Two parallel cranks in a robot's arm must turn together. This link joins their pins, 1,000 mm apart, and takes 50 kN in push and in pull.

Each pin carries a spherical bearing. Its outer ring is 47 mm across and 18 mm wide, and both rings must lie in the link's middle plane. The bearings swivel freely.

Space is tight. Measured from the line through the pins, the arm's wall is 14 mm away on one side; only at the pins does it stand back, and leaves 34 mm round the middle of each. On the other side a cable bundle comes within 18 mm, at 86 mm in from each pin; between the two bundles there are 40 mm free. The link enters the arm endways through a slot of 70 x 36 mm. It works in a closed, dry housing. 200 a year.

Buckling decides the shape. A straight bar of 22 x 30 mm fits beside wall and cables, but over 1,000 mm it buckles at pi² x 210,000 x 26,620 / 1,000² = 55 kN, too close to 50.

So I widen the middle to 36 mm, all on the free side. The edge toward the wall stays straight, 11 mm from the pin line. The widening starts 80 mm from each pin and is full at 300 mm, so the ends stay clear of the cables. The lopsided belly adds bending: pull and bending together give about 110 MPa there, well within S355.

The eyes are 64 mm across and pass the slot. Beside the bearing 541 mm² remain, or 92 MPa on average. Each seat is bored 24 mm deep into the 30 mm plate, down to a step that puts the ring in the middle plane.

Plasma cutting gives the outline. Both seats are bored in one set-up, with clamps through two 6.6 mm holes, to hold the centre distance.

The model, in FreeCAD:

```python
"""Rod. Sized for 50 kN: the elbow's peak torque at the ends of its travel, and more than a run into the buffers gives."""

import math
import FreeCAD as App
import Part
from FreeCAD import Vector

LOWER_ARM = 1000
PRESS = 0.04
LEAD_IN = 0.8  # chamfer at the mouth of a milled seat
ROD_THICK = 30
ROD_WIDTH = 22
ROD_BELLY = 36
ROD_EYE = 32


def rounded(before, here, after, radius):
    """The arc that rounds the corner at here, as its start, middle and end."""
    back, on = (before - here).normalize(), (after - here).normalize()
    half = back.getAngle(on) / 2
    leg = radius / math.tan(half)
    inward = (back + on).normalize()
    return [here + back * leg, here + inward * (radius / math.sin(half) - radius), here + on * leg]


HUBS = [(0, 0), (0, LOWER_ARM)]
BALL_RING = (47, 18)
ROD_SEAT, ROD_BORE = (BALL_RING[0] - PRESS, (ROD_THICK + BALL_RING[1]) / 2), 42
ROD_CLAMPS = [((ROD_WIDTH - ROD_BELLY) / 2, y) for y in (300, LOWER_ARM - 300)]  # on the belly's neutral axis


def rod_plan():
    edge = ROD_WIDTH / 2
    belly = [Vector(-edge, 0, 0), Vector(-edge, 80, 0), Vector(edge - ROD_BELLY, 300, 0),
             Vector(edge - ROD_BELLY, LOWER_ARM - 300, 0)]

    # fillet between the eye and the straight side
    neck = 40
    centre = Vector(edge + neck, math.sqrt((ROD_EYE + neck) ** 2 - (edge + neck) ** 2), 0)
    on_side = Vector(edge, centre.y, 0)
    on_eye = centre * (ROD_EYE / (ROD_EYE + neck))
    middle = centre + ((on_side + on_eye) * 0.5 - centre).normalize() * neck
    right = [on_side, middle, on_eye]
    left = [Vector(-p.x, p.y, 0) for p in reversed(right)]

    # arcs of the near half, then the same at the far end
    arcs = [
        right,
        [on_eye, Vector(0, -ROD_EYE, 0), left[0]],
        left,
        rounded(belly[0], belly[1], belly[2], 200),
        rounded(belly[1], belly[2], belly[3], 800),
    ]
    arcs += [[Vector(p.x, LOWER_ARM - p.y, 0) for p in reversed(arc)] for arc in reversed(arcs)]

    edges = []
    for before, arc in zip(arcs[-1:] + arcs[:-1], arcs):
        if before[-1].distanceToPoint(arc[0]) > 1e-6:
            edges.append(Part.LineSegment(before[-1], arc[0]).toShape())
        edges.append(Part.Arc(*arc).toShape())
    return Part.Face(Part.Wire(edges))


rod = rod_plan().extrude(Vector(0, 0, ROD_THICK))

for x, y in HUBS:
    seat, deep = ROD_SEAT
    rod = rod.cut(Part.makeCylinder(ROD_BORE / 2, ROD_THICK, Vector(x, y, 0)))
    rod = rod.cut(Part.makeCylinder(seat / 2, deep, Vector(x, y, ROD_THICK - deep)))
    rod = rod.cut(Part.makeCone(seat / 2 - 1, seat / 2 + LEAD_IN, LEAD_IN + 1, Vector(x, y, ROD_THICK - LEAD_IN - 1)))

for x, y in ROD_CLAMPS:
    rod = rod.cut(Part.makeCylinder(6.6 / 2, ROD_THICK, Vector(x, y, 0)))

result = rod.removeSplitter()
Part.show(result)
```
